Spindle of a vacuum rotation stage, 200 a year. Heights in mm from its lower end:
- 0 to 16: belt pulley, 8 mm bore, with two M4 set screws at 12.5, 90° apart. The belt pulls 30 N sideways at 4.5 and drives 0.5 N m.
- 19 to 26: fixed ring with an 11 mm bore.
- 28 to 36: bearing 6000, which locates the shaft both ways. A DIN 471 10 × 1 circlip holds it from below.
- 38 to 58.2: fixed magnetic tips on a 14 mm bore. The shaft must carry their flux and leave a radial gap of 0.07 for magnetic fluid.
- 60.7 to 66.7: bearing 6900, 10 mm bore, sliding, pushed down with 30 N.
- 72 to 92: hub with a 10 H7 bore, seated on the shaft's end and clamped with 4 kN.
- The shaft enters from below with the lower bearing already on it, its drive end held in a guide in line with the fixed bores.
- Vacuum above the tips, air below; 15 to 80 °C.

The flux needs a magnetic steel and the vacuum a stainless one; 17-4PH is both. It is turned from both ends with grinding stock, aged to H900, and ground between its own centres, so bearing seats and seal diameter run true to each other.

The seal diameter is 14 − 2 × 0.07 = 13.86 mm, and its two ends are the bearings' shoulders. The lower seat is 10.005 mm for a press fit; below it the shaft drops to 9.95 mm so the bearing slips on until the last 8 mm. The upper end is 9.992 mm, slides through its bearing and guides the shaft in. A taper 1 mm long leads the seal diameter past the tips.

Reliefs 0.2 mm deep let the wheel run out at the shoulders. The belt bends the shaft most at the lower bearing, where the relief is 9.6 mm across: at most 30 N × 27.5 mm / 87 mm³ = 9.5 MPa, which is little. A flat 0.5 mm deep takes one of the pulley's two set screws.

The model, in OpenSCAD:

```openscad
// Shaft.

$fn = 96;
eps = 0.01;

FINE_EDGE = 0.2;
SLIP = 0.02;  // play of a locating fit, off the shaft
DRILL_POINT = 140;
BOSS_T = 7;
HUB_L = 30;
HUB_BORE_L = 20;
HOUSING_L = 45;
RELIEF_W = 1;  // where ground journals end
RELIEF_DEPTH = 0.2;
LEAD_IN = 0.4;  // radial width of the taper that leads the seal diameter past the tips
LEAD_IN_L = 1;
RETAINER_L = 7;
NOSE_L = 2;
BEARING_BORE = 10;
BEARING_W = 8;
UPPER_FLOAT = 0.5;  // between the upper bearing's outer ring and the fixed spacer below it
CLIP_GROOVE_D = 9.6;
CLIP_GROOVE_W = 1.1;
POLE_BORE = 14;
FLUID_GAP = 0.07;  // fits, run-out and growth at 80 C take 0.048 of the gap at worst
TIP_PITCH = 1;
TIP_LAND = 0.3;
POLE_NOTCHES = [4, 7, 4];  // in each of three poles: 18 tips, each holding a ring of fluid
SLOT_W = 2.15;
SPACER_T = 2;
POLE_WIDTHS = [for (n = POLE_NOTCHES) n * TIP_PITCH + TIP_LAND];
POLE_L = POLE_WIDTHS * [for (w = POLE_WIDTHS) 1] + (len(POLE_WIDTHS) - 1) * SLOT_W;
PULLEY_BORE = 8;
PULLEY_L = 16;
PULLEY_SET_Z = 12.5;
HOUSING_Z = 19;
DISC_RISE = 45;  // flange face to disc face
FLANGE_Z = HOUSING_Z + HOUSING_L;
DISC_Z = FLANGE_Z + DISC_RISE;
HUB_Z = DISC_Z - BOSS_T - HUB_L;
LOWER_BEARING_Z = HOUSING_Z + RETAINER_L + NOSE_L;
SEAL_Z = LOWER_BEARING_Z + BEARING_W;
POLE_Z = SEAL_Z + SPACER_T;
STEP_Z = POLE_Z + POLE_L + SPACER_T;
UPPER_BEARING_Z = STEP_Z + UPPER_FLOAT;
SHAFT_L = HUB_Z + HUB_BORE_L;
CLIP_GROOVE_Z = LOWER_BEARING_Z - CLIP_GROOVE_W;
SEAL_D = POLE_BORE - 2 * FLUID_GAP;

// chamfers: radial width, length along the shaft
SHARP = [0, 0];
FINE = [FINE_EDGE, FINE_EDGE];
TIP_LEAD_IN = [LEAD_IN, LEAD_IN_L];

SHAFT_STEPS = [  // diameter, from, to, lower chamfer, upper chamfer
    [PULLEY_BORE - SLIP, 0, PULLEY_L, FINE, SHARP],
    [BEARING_BORE - 0.05, PULLEY_L, CLIP_GROOVE_Z, FINE, SHARP],  // the lower bearing slips over this
    [BEARING_BORE + 0.005, CLIP_GROOVE_Z, SEAL_Z, SHARP, SHARP],  // k5
    [SEAL_D, SEAL_Z, UPPER_BEARING_Z, FINE, TIP_LEAD_IN],
    [BEARING_BORE - 0.008, UPPER_BEARING_Z, SHAFT_L, SHARP, FINE],  // g5: slides into the upper bearing, which then guides the shaft through the tips
];
SHAFT_GROOVES = [  // diameter, from, width: the circlip's groove, then the grinding reliefs
    [CLIP_GROOVE_D, CLIP_GROOVE_Z, CLIP_GROOVE_W],
    [PULLEY_BORE - 2 * RELIEF_DEPTH, PULLEY_L - RELIEF_W, RELIEF_W],
    [BEARING_BORE - 2 * RELIEF_DEPTH, SEAL_Z - RELIEF_W, RELIEF_W],
    [BEARING_BORE - 2 * RELIEF_DEPTH, UPPER_BEARING_Z, RELIEF_W],
];
FLAT_DEPTH = 0.5;
FLAT_L = 6;
PULLEY_FLAT = PULLEY_BORE / 2 - FLAT_DEPTH;
CENTRE_D = 2.5;
CENTRE_ANGLE = 60;

function point_length(d, angle = DRILL_POINT) = d / 2 / tan(angle / 2);

// Half section of a ring that stands on z.
module band(bore, d, z, length)
    translate([bore / 2, z])
        square([(d - bore) / 2, length]);

// Half section of a shaft step with chamfered ends.
module step(d, start, end, lower, upper)
    polygon([
        [0, start],
        [d / 2 - lower[0], start],
        [d / 2, start + lower[1]],
        [d / 2, end - upper[1]],
        [d / 2 - upper[0], end],
        [0, end],
    ]);

module centre() {
    length = point_length(CENTRE_D, CENTRE_ANGLE);
    translate([0, 0, -eps])
        cylinder(h = length + eps, d1 = CENTRE_D * (length + eps) / length, d2 = 0);
}

module shaft()
    difference() {
        rotate_extrude()
            difference() {
                union()
                    for (s = SHAFT_STEPS)
                        step(s[0], s[1], s[2], s[3], s[4]);
                for (g = SHAFT_GROOVES)
                    band(g[0], SEAL_D, g[1], g[2]);
            }

        // centres for grinding
        centre();
        translate([0, 0, SHAFT_L])
            mirror([0, 0, 1])
                centre();

        // flat for the pulley's set screw
        translate([PULLEY_FLAT, -SEAL_D / 2, PULLEY_SET_Z - FLAT_L / 2])
            cube([SEAL_D, SEAL_D, FLAT_L]);
    }

shaft();
```
